- Two of these are wanted a year, for the free-swinging hinges in a test rover's frame.
- Places count along the axis from the middle of the moving hub.
- The hub is aluminium, 76 wide, with a 30.05 bore and keyways for an 8 x 7 x 70 parallel key.
- Two 30 x 55 x 13 ball bearings sit at 44 to 57 on either side, with loose 6 mm spacers between them and the hub.
- At one end an angle sensor's 6 mm spindle reaches to 46 from the middle and must turn with the shaft.
- At the other end a closed cover leaves room up to 61, and 46 mm across.
- Load: up to 7 kN across the shaft when the hinge rests on an end stop, and a twist of 440 N m that tries to tilt the hub between its bearings. No drive torque.
- The hinge swings up to 30° each way, outdoors.

Tilting governs. 440 N m over bearing centres 101 mm apart is 4.4 kN at each, and the end stop adds 3.5 kN. At the hub's edge, 12.5 mm inward, 7.9 kN bends the shaft by 99 N m, about 37 MPa in 30 mm of steel. The bearings set the diameter, not strength.

I turn it from 42CrMo4 and grind the journal to 30.01, so that the inner rings sit tight. One diameter runs the full 114 mm; hub, spacers and second bearing all go on from the same end.

A 36 mm shoulder, 3 long, stops the first bearing. It ends at 60, 1 mm short of the cover.

With no drive torque, one keyway, 4 deep and 70 long, is enough to make the shaft follow the hub. The sensor's end has a 6 mm hole, 14 deep, 3 more than the spindle needs. The hole is plain, so weak retaining compound has to hold the spindle in it and make it turn with the shaft.

The model, in FreeCAD:

```python
"""Hinge shaft."""

import FreeCAD as App
import Part
from FreeCAD import Vector

LEAD = 0.5  # lead-in chamfers
GRIP = 0.01
JOINT_BEARING, JOINT_BEARING_AT = (30, 55, 13), 44  # 6006
SHAFT_D, SHOULDER_D, SHOULDER_L = 30, 36, 3
SHOULDER_AT = JOINT_BEARING_AT + JOINT_BEARING[2]
KEY_W = 8
KEY_H = 7
KEY_SUNK = 4
HUB_KEY_L = 70


def turned(*corners):
    """A round piece from half its section through (r, z)."""
    points = [Vector(r, 0, z) for r, z in corners]
    section = Part.Face(Part.makePolygon(points + points[:1]))
    return section.revolve(Vector(0, 0, 0), Vector(0, 0, 1), 360)


def shaft_keyway():
    half = (HUB_KEY_L - KEY_W) / 2
    r = KEY_W / 2
    x = SHAFT_D / 2 - KEY_SUNK
    a, b = Vector(x, -r, -half), Vector(x, r, -half)
    c, d = Vector(x, r, half), Vector(x, -r, half)
    slot = Part.Wire([
        Part.Arc(a, Vector(x, 0, -half - r), b).toShape(),
        Part.LineSegment(b, c).toShape(),
        Part.Arc(c, Vector(x, 0, half + r), d).toShape(),
        Part.LineSegment(d, a).toShape(),
    ])
    return Part.Face(slot).extrude(Vector(KEY_H, 0, 0))


def journal():
    """A shaft from the hole for the potentiometer's spindle to its shoulder."""
    r = (SHAFT_D + GRIP) / 2
    return [
        (0, 14 - SHOULDER_AT),
        (3, 14 - SHOULDER_AT),
        (3, -SHOULDER_AT),
        (r - 1, -SHOULDER_AT),
        (r, 1 - SHOULDER_AT),
        (r, SHOULDER_AT),
        (SHOULDER_D / 2, SHOULDER_AT),
    ]


end = SHOULDER_AT + SHOULDER_L
shaft = turned(*journal(), (SHOULDER_D / 2, end - LEAD), (SHOULDER_D / 2 - LEAD, end), (0, end))
shaft = shaft.cut(shaft_keyway())

result = shaft
Part.show(result)
```
